Design the fixed axle on which a large chain sprocket turns, overhung from one side of a carousel's frame.

Measure from the inner face of the steel plate that holds it, toward the free end. The plate is 15 mm thick, has a 60.3 mm hole, and the axle is joined to it for good. There are at least 40 mm free behind the plate.

Two ball bearings, 60 x 95 x 18, carry the hub. They occupy 8 to 26 mm and 72 to 90 mm, with a loose spacer between their inner rings. They must not creep off either way, yet must come off for service. On half of the axles, the end face at 99 mm meets a track frame, held there by one M10 screw.

The sprocket loads the axle with 15 kN downward at 79 mm. It turns at 2 rpm. 240 axles a year.

The moment at the plate is 15 kN x 79 mm = 1.19 kN m. On the 60 mm diameter that the bearings ask for, this gives 56 MPa, so weldable S355 needs no heat treatment.

The axle is turned from bar, 124 mm long. From the plate outward:

- The seat in the plate is 60 mm and runs 10 mm past the back, which leaves a ledge for the weld.
- A collar of 72 mm diameter, 8 mm long, rests on the plate and stops the first bearing. It is no larger than the inner ring, so it stays clear of the seal.
- The 60 mm journal carries both bearings and the spacer. Shoulder, journal and groove are cut in one chucking, to keep them true.
- A groove 2.15 mm wide and 57 mm in diameter takes a circlip just outside the second bearing, so the hub comes off with pliers.

The free end has a blind M10 thread, 17 mm deep, for the track frame. Ends are chamfered to lead bearings and plate on.

The model, in FreeCAD:

```python
"""Stub axle. Z runs from the free end toward the plate, whose inner face lies at z = 99."""

import FreeCAD as App
import Part
from FreeCAD import Vector

POST_W = 110
FRAME_IN = 1032
FRAME_OUT = FRAME_IN + POST_W
RUNG_W = 40
RUNG_X = FRAME_OUT - RUNG_W
AXLE_D, AXLE_X, AXLE_COLLAR = 60, 988, 72
AXLE_PLATE_T = 15
AXLE_PLATE_X = RUNG_X - AXLE_PLATE_T
BEARING_W = 18
BEARING_XS = (997, 1061)
SHOULDER_X = BEARING_XS[1] + BEARING_W
BLIND_DEPTH = 17


def round_stock(d, length, bore=0):
    stock = Part.makeCylinder(d / 2, length)
    if bore:
        stock = stock.cut(Part.makeCylinder(bore / 2, length))
    return stock


def turned(outline):
    """A body of revolution about Z from (diameter, z) corners."""
    points = [Vector(d / 2, 0, z) for d, z in outline]
    profile = Part.Face(Part.makePolygon(points + points[:1]))
    body = profile.revolve(Vector(0, 0, 0), Vector(0, 0, 1), 360)
    return Part.makeSolid(body.Shells[0])


def blind_m10():
    """A blind tapped hole from z = 0 toward +Z, with its tapping drill."""
    return turned([(0, 0), (10, 0), (10, BLIND_DEPTH), (8.5, BLIND_DEPTH), (8.5, BLIND_DEPTH + 3.5), (0, BLIND_DEPTH + 6)])


shoulder, plate = SHOULDER_X - AXLE_X, AXLE_PLATE_X - AXLE_X
end = plate + AXLE_PLATE_T + 10
axle = turned([(0, 0), (AXLE_D - 2, 0), (AXLE_D, 1), (AXLE_D, shoulder), (AXLE_COLLAR, shoulder), (AXLE_COLLAR, plate), (AXLE_D, plate), (AXLE_D, end - 1), (AXLE_D - 2, end), (0, end)])
groove = round_stock(AXLE_COLLAR, 2.15, 57)  # groove for DIN 471 60 x 2
groove.translate(Vector(0, 0, BEARING_XS[0] - AXLE_X - 2.15))
axle = axle.cut(groove)
axle = axle.cut(blind_m10())

result = axle
Part.show(result)
```
